A drone's battery is lifted out by hand after every flight. This is the lower case, which holds the cells and guides the pack into its bay.

Datum: centre of the bay's opening, at its top face; y rearward.
- Bay opening: 240.6 x 134.6 mm, 91 mm deep, narrowing 0.6 degrees a side. The pack hangs on the bay's top face.
- Cells: a potted block, 225 x 119 x 213 mm, 12.9 kg, its underside at z = -202.
- Lid: screws at (±133, -49), (±133, 58) and (±70, 86).
- Connector: 64 x 18 mm at y = 86, open downward, screws at x = ±50.
- The tank's wall is 72 mm in front of the centre.
- 3 g landings; rain; the cells need air.
- It must not feed a fire.
- 2,000 a year.

Guiding and hanging are the two jobs. A flange, 3 mm thick, reaches out at both sides and the rear and rests on the bay; it bears about 380 N from the cells at 3 g. There is none in front, where the tank is close.

Upright ribs, 0.8 mm proud, guide the pack with 0.5 mm of play. They follow the bay's 0.6 degree taper, so the pack enters loosely and is located only when it is down. Ribs also slide with less drag than whole walls if dirt gets in.

The box, with its bosses, ribs and openings, suits one injection moulding. PC-ABS in a V0 grade is tough and puts itself out. Walls are 2.5 mm and the floor 3 mm.

Eight slots in the front wall and eight in the rear let air to the potted cells, below the bay where the flow is free. Four holes drain the floor's corners. Screw bosses for lid and connector stand on the flange, outside the cell space.

The model, in CadQuery:

```python
"""Battery case, in the aircraft's coordinates: the brief's datum is at (0, 146, 561); y is rearward and z up in both."""

import math
import cadquery as cq

DRAFT = 1.5  # mouldings and die castings
WALL = 2.5  # moulded covers
ARM_Z = 520
BEAM_H = 76
FRAME_TOP = ARM_Z + BEAM_H / 2
PACK_W = 119
PACK_FRONT = 80
PACK_REAR = 212
PACK_BOTTOM = 356
PACK_SEAT, PACK_SEAM, PACK_LID_W, PACK_LID_REAR = FRAME_TOP + 3, FRAME_TOP + 6, 146, 246
PACK_SCREWS = [(x * s, y) for x, y in ((133, 97), (133, 204), (70, 232)) for s in (-1, 1)]
PLUG_Y = 232
PLUG_W = 64
GUIDE_RIB = 0.8
GUIDE_DRAFT = 0.6


def tan(degrees):
    return math.tan(math.radians(degrees))


def prism(plane, width, height, length, r=0, draft=DRAFT):
    """A rectangle centred on the plane, narrowing along its length, its corners rounded."""
    inset = tan(draft) * abs(length)
    start = cq.Sketch().rect(width, height)
    end = cq.Sketch().rect(width - 2 * inset, height - 2 * inset)
    if r:
        start = start.vertices().fillet(r).reset()
        end = end.vertices().fillet(r - inset).reset()
    return cq.Workplane(plane).placeSketch(start, end.moved(cq.Location((0, 0, length)))).loft(ruled=True)


def boss(at, d, z0, z1, draft=DRAFT):
    """Diameter d at z0, narrowing toward z1."""
    height = abs(z1 - z0)
    axis = cq.Vector(0, 0, math.copysign(1, z1 - z0))
    return cq.Workplane(obj=cq.Solid.makeCone(d / 2, d / 2 - tan(draft) * height, height, cq.Vector(*at, z0), axis))


PILOT = 2.7


def pilot(at, z0, z1):
    return boss(at, PILOT + 0.1, z0, z1, 0.5)


PACK_MID, PACK_DEPTH = (PACK_FRONT + PACK_REAR) / 2, PACK_REAR - PACK_FRONT
PACK_LID_PLAN = [
    (PACK_LID_W, PACK_FRONT),
    (PACK_LID_W, 216),
    (118, PACK_LID_REAR),
    (-118, PACK_LID_REAR),
    (-PACK_LID_W, 216),
    (-PACK_LID_W, PACK_FRONT),
]
PACK_DRAFT, PACK_BOSS_TOP = 0.8, PACK_SEAM + 14
PLUG_SCREWS = [(s * (PLUG_W / 2 + 18), PLUG_Y) for s in (-1, 1)]
PACK_VENTS, PACK_VENT_Z = range(-84, 85, 24), (378, 452)  # air for the potted cells, between the ribs
PACK_DRAINS = [(s * (PACK_W - 12), y) for s in (-1, 1) for y in (PACK_FRONT + 7.5, PACK_REAR - 7.5)]


def pack_vents(s):
    """The slots of the front (-1) or the rear (1) wall."""
    y = PACK_REAR if s > 0 else PACK_FRONT
    wall = cq.Plane((0, y - 6.2 * s, sum(PACK_VENT_Z) / 2), (-s, 0, 0), (0, s, 0))
    slot = prism(wall, 5, PACK_VENT_Z[1] - PACK_VENT_Z[0], 7.2, r=2, draft=-1)
    return [slot.translate((x, 0, 0)) for x in PACK_VENTS]


# tub and lid flange
case = prism(
    cq.Plane((0, PACK_MID, PACK_SEAM)), 2 * PACK_W, PACK_DEPTH, PACK_BOTTOM - PACK_SEAM, r=12, draft=PACK_DRAFT
)
lid = cq.Sketch().polygon(PACK_LID_PLAN + PACK_LID_PLAN[:1]).vertices().fillet(10).reset()
case = case.union(
    cq.Workplane("XY", origin=(0, 0, PACK_SEAM)).placeSketch(lid).extrude(PACK_SEAT - PACK_SEAM, taper=DRAFT)
)

# ribs that guide it in the bay
rib_depth, rib_in = 6 + GUIDE_RIB, (6 - GUIDE_RIB) / 2
rib_plane, rib_length = cq.Plane((0, 0, PACK_SEAM)), PACK_BOTTOM + 4 - PACK_SEAM
end_rib = prism(rib_plane, 6, rib_depth, rib_length, draft=GUIDE_DRAFT)
side_rib = prism(rib_plane, rib_depth, 6, rib_length, draft=GUIDE_DRAFT)
for s, y in ((-1, PACK_FRONT), (1, PACK_REAR)):
    for x in range(-96, 97, 24):
        case = case.union(end_rib.translate((x, y - s * rib_in, 0)))
    for at in range(PACK_FRONT + 30, PACK_REAR - 20, 24):
        case = case.union(side_rib.translate((s * (PACK_W - rib_in), at, 0)))

# cavity and plug notch
case = case.cut(
    prism(
        cq.Plane((0, PACK_MID, PACK_SEAM + 1)),
        2 * (PACK_W - WALL),
        PACK_DEPTH - 2 * WALL,
        PACK_BOTTOM + 3 - (PACK_SEAM + 1),
        r=12 - WALL,
        draft=PACK_DRAFT,
    )
)
notch_front, notch_rear = PLUG_Y - 13, 260
case = case.cut(
    cq.Workplane("XY", origin=(0, (notch_front + notch_rear) / 2, PACK_SEAT - 1))
    .rect(PLUG_W + 24, notch_rear - notch_front)
    .extrude(PACK_SEAM + 1 - (PACK_SEAT - 1))
    .edges("|Z")
    .fillet(3)
)

# vents and drains
for vent in pack_vents(-1) + pack_vents(1):
    case = case.cut(vent)
for at in PACK_DRAINS:
    case = case.cut(boss(at, 3.5, PACK_BOTTOM - 1, PACK_BOTTOM + 3.5, -1.5))

# screw bosses
for at in PACK_SCREWS + PLUG_SCREWS:
    case = case.union(boss(at, 7.6, PACK_SEAT + 1, PACK_BOSS_TOP))
    case = case.cut(pilot(at, PACK_BOSS_TOP + 1, PACK_SEAM - 1))

result = case
```
